We need the body that holds a vacuum spindle's bearings and drops into its housing from above. Heights are from the housing's top face, on the spindle axis.

- Housing: bore 76.2; four M3 threads on an 84 circle; a window 92 wide in each of two opposite sides, from -8.7 down, its middle about midway between two threads.
- Bearings, 22 outside, 6 wide: +2 to +8 and -24.5 to -18.5; the lower one needs a shoulder.
- Seal bush, 22, between them, with two O-rings. Its vacuum gallery spans -14.4 to -6.9, its breather groove -2.9 to 0.1.
- Bearing cap: recess 30, seated at +2.5, four M3 screws on a 44 circle.
- Motor can: seated at -22.5, bore 50, three M3 screws on a 63 circle.

Bring vacuum in from an M3 fitting on the side, and room air to the breather groove. Bearings and bush must share one axis within 0.02. Loads: 0.39 N m from the motor, 45 N from the spindle in a 15 g knock. Cleanroom, 60 a year.

One axis for bearings and seal means one bore. It runs straight from the top to the lower bearing's shoulder at 22 H6 and is finished with the 76.18 mm pilot and the flange in one chucking. The loads are small, so 6061 bar, turned and chromated, is enough.

The 90 mm flange is 2.5 mm thick and its pilot 2 mm deep. The 59 mm barrel ends in a 70 mm collar, which still passes the housing's bore. It carries the motor can on a 49.98 mm spigot, and a 2.5 mm wall behind the lower bearing is its shoulder.

The vacuum port enters at -13.5, inside the gallery's span. The breather groove lies level with the pilot, where a straight hole would run into the housing. Its two 2.5 mm holes therefore start lower on the barrel and climb inward at 8°.

Where cross holes break into the bore, ramped recesses of 22.7 mm keep their edges away from the O-rings as the bush slides in.

CAD program (FreeCAD, mm):

```python
"""Bearing cartridge. Z runs down the spindle axis; the housing's top face, from which the brief gives heights, is at z = -62."""

import FreeCAD as App
import Part
from FreeCAD import Vector
from math import cos, radians, sin

UP = Vector(0, 0, -1)
DOWN = Vector(0, 0, 1)


def polar(r, angle):
    return (r * cos(radians(angle)), r * sin(radians(angle)))


def circle_of(r, count, start):
    return [polar(r, start + 360 * k / count) for k in range(count)]


PITCH = {2.5: 0.45, 3: 0.5, 4: 0.7, 5: 0.8, 6: 1}
CLEAR = {2.5: 2.9, 3: 3.4, 4: 4.5, 5: 5.5}
LOBE_ANGLE = 133
HOUSING_TOP = -62
PILOT_D = 76.2  # the housing's bore
FLANGE_D = 90
FLANGE_TOP = -64.5
BARREL_D = 59
COLLAR_D = 70
COLLAR_TOP = -44
MOTOR_FACE = -39.5
NOSE_D = 30
NOSE_TOP = -71
BEARING_D = 22
BEARING_WIDE = 6
LOWER_BEARING = -43.5
SHOULDER_D = 18
SLIP = 0.02  # a pilot is so much under its bore
PILOT_END = HOUSING_TOP + 2
SPIGOT_END = MOTOR_FACE + 4.5
CAP_THREAD = 8
VACUUM_Z = -48.5
VACUUM_ANGLE = 310
PORT_FACE = BARREL_D / 2 - 0.5
PORT_FACE_D = 6
CHANNEL_D = 2
SEAL_HALF = 10.1
FEED_Z = LOWER_BEARING - SEAL_HALF
BREATHER_GROOVE = (-8.5, -5.5)  # the seal draws its leak from here, and not through the bearings
BREATHER_Z = FEED_Z + sum(BREATHER_GROOVE) / 2
BREATHER_ANGLES = (30, 60)
BREATHER_SLOPE = 8
BREATHER_D = 2.5
UNDERCUTS = [(BREATHER_Z, 1.4), (VACUUM_Z, 1.1)]  # middle and half width: the O-rings pass clear of the cross holes' edges
UNDERCUT_D = BEARING_D + 0.7
UNDERCUT_RAMP = 0.8
FLANGE_SCREWS = circle_of(42, 4, LOBE_ANGLE)
CAP_SCREWS = circle_of(22, 4, 0)
MOTOR_SCREWS = circle_of(31.5, 3, 90)
STATOR_D = 50
PORT_THREAD = 5


def turned(profile):
    """Revolves corners (radius, z) about the z axis."""
    points = [Vector(r, 0, z) for r, z in profile]
    return Part.Face(Part.makePolygon(points + points[:1])).revolve(Vector(0, 0, 0), DOWN, 360)


def bore(shape, at, along, d, depth):
    return shape.cut(Part.makeCylinder(d / 2, depth, at, along))


def drill(shape, at, along, d, depth):
    tip = Part.makeCone(d / 2, 0, 0.3 * d, at + along * depth, along)
    return shape.cut(Part.makeCylinder(d / 2, depth, at, along).fuse(tip))


def tap(shape, at, along, d, depth):
    """A blind thread, with the tap drill's hole three pitches deeper."""
    shape = drill(shape, at, along, d - PITCH[d], depth + 3 * PITCH[d])
    return bore(shape, at, along, d, depth)


def radial(r, angle, z):
    """A point on a cylinder, and the way in to its axis."""
    return Vector(*polar(r, angle), z), Vector(*polar(-1, angle), 0)


def undercut(z, half):
    """Corners (radius, z) of a ramped recess in the bearings' bore, from high to low z."""
    return [(BEARING_D / 2, z + half + UNDERCUT_RAMP), (UNDERCUT_D / 2, z + half), (UNDERCUT_D / 2, z - half), (BEARING_D / 2, z - half - UNDERCUT_RAMP)]


def breather(angle):
    """The mouth of a breather hole in the barrel, and its way in and up to the seal bush's groove."""
    run, rise = polar(1, BREATHER_SLOPE)
    mouth = Vector(*polar(BARREL_D / 2, angle), BREATHER_Z + (BARREL_D - UNDERCUT_D) / 2 * rise / run)
    return mouth, Vector(*polar(-run, angle), -rise)


nose, pilot, spigot = ((d - SLIP) / 2 for d in (NOSE_D, PILOT_D, STATOR_D))
floor = LOWER_BEARING + BEARING_WIDE
profile = [
    (BEARING_D / 2, NOSE_TOP + 0.9), (BEARING_D / 2 + 0.4, NOSE_TOP), (nose - 0.5, NOSE_TOP), (nose, NOSE_TOP + 0.5), (nose, FLANGE_TOP),
    (FLANGE_D / 2 - 0.3, FLANGE_TOP), (FLANGE_D / 2, FLANGE_TOP + 0.3), (FLANGE_D / 2, HOUSING_TOP), (pilot, HOUSING_TOP), (pilot, PILOT_END - 0.4), (pilot - 0.4, PILOT_END),
    (BARREL_D / 2, PILOT_END), (BARREL_D / 2, COLLAR_TOP), (COLLAR_D / 2, COLLAR_TOP), (COLLAR_D / 2, MOTOR_FACE - 0.3), (COLLAR_D / 2 - 0.3, MOTOR_FACE),
    (spigot, MOTOR_FACE), (spigot, SPIGOT_END - 0.5), (spigot - 0.5, SPIGOT_END), (SHOULDER_D / 2, SPIGOT_END), (SHOULDER_D / 2, floor), (BEARING_D / 2, floor),
]
for recess in reversed(UNDERCUTS):
    profile += undercut(*recess)
part = turned(profile)

# the port's face is cut from 1 mm outside the barrel
part = bore(part, *radial(BARREL_D / 2 + 1, VACUUM_ANGLE, VACUUM_Z), PORT_FACE_D, BARREL_D / 2 + 1 - PORT_FACE)
part = tap(part, *radial(PORT_FACE, VACUUM_ANGLE, VACUUM_Z), 3, PORT_THREAD)
part = bore(part, *radial(PORT_FACE, VACUUM_ANGLE, VACUUM_Z), CHANNEL_D, PORT_FACE)
for mouth, along in map(breather, BREATHER_ANGLES):
    part = bore(part, mouth - along, along, BREATHER_D, BARREL_D / 2)
for p in FLANGE_SCREWS:
    part = bore(part, Vector(*p, FLANGE_TOP), DOWN, CLEAR[3], HOUSING_TOP - FLANGE_TOP)
for p in CAP_SCREWS:
    part = tap(part, Vector(*p, FLANGE_TOP), DOWN, 3, CAP_THREAD)
for p in MOTOR_SCREWS:
    part = bore(part, Vector(*p, MOTOR_FACE), UP, 3, MOTOR_FACE - COLLAR_TOP)

result = part
Part.show(result)
```
